An instrument cart has two plain stainless axles, 19.05 mm across, that pass through 19.35 mm holes in its side beams. At each end, something must keep the axle from sliding sideways and hold the wheel off the beam. Measured from the beam's outer face, the wheel hub's inner face lies at 10 mm; it is 32 mm across and must never be pinched. A wheel can push sideways with its full share of the cart's weight, 280 N, in mud and rain from -20 to 40 °C. The axle must come out for repair with hand tools, and eight pieces are needed a year.

The gap sets the length: 9.6 mm in 10 mm leaves 0.4 mm of play, so the hub turns freely. At 34 mm across, the collar covers both the beam's hole and the hub's 32 mm face. An inward push then goes straight from hub to beam, at no more than 0.6 MPa on the collar's faces.

An outward pull has to be held on the axle itself. One M5 set screw does that and needs only a hex key. The wall is 7.4 mm thick, which gives the thread about one and a half diameters of length.

I turn the collar from 6061 bar, which does not rust and is far stronger than this load asks. The 19.2 mm bore slides over the bright axle without any fitting work, and 0.5 mm chamfers help it on.

The model, in build123d:

```python
"""Axle collar."""

from build123d import *

EDGE = 0.5
FRAME_Y = 720
TRACK = 800
AXLE_D = 19.05
AXLE_COLLAR_D = 34
END_PLAY = 0.4
HUB_L = 60
AXLE_COLLAR_L = (TRACK - HUB_L - FRAME_Y) / 2 - END_PLAY
DOWN = (Align.CENTER, Align.CENTER, Align.MAX)


def polar(r, angle, z=0):
    """A place on a circle, its x pointing outward."""
    return Rot(0, 0, angle) * Pos(r, 0, z)


def radial(r, angle, z):
    """A place on a round wall, its z pointing outward."""
    return polar(r, angle, z) * Rot(0, 90, 0)


def half_section(*corners):
    """Half section of a turned piece from (diameter, z) corners; a third number chamfers that corner."""
    spots, points = [Vector(c[0] / 2, c[1]) for c in corners], []
    for k, (corner, spot) in enumerate(zip(corners, spots)):
        beside = (spots[k - 1], spots[(k + 1) % len(spots)])
        points += [spot + (other - spot).normalized() * corner[2] for other in beside] if len(corner) > 2 else [spot]
    with BuildSketch(Plane.XZ) as section:
        Polygon(*[(p.X, p.Y) for p in points], align=None)
    return section.sketch


def sleeve_section(d, bore, length, edge=EDGE):
    return half_section((bore, 0, edge), (d, 0, edge), (d, length, edge), (bore, length, edge))


def hole(d, depth):
    Cylinder(d / 2, depth, align=DOWN, mode=Mode.SUBTRACT)


with BuildPart() as part:
    revolve(sleeve_section(AXLE_COLLAR_D, AXLE_D + 0.15, AXLE_COLLAR_L), Axis.Z)
    with Locations(radial(AXLE_COLLAR_D / 2, 0, AXLE_COLLAR_L / 2)):
        hole(5, AXLE_COLLAR_D / 2)

result = part.part
```
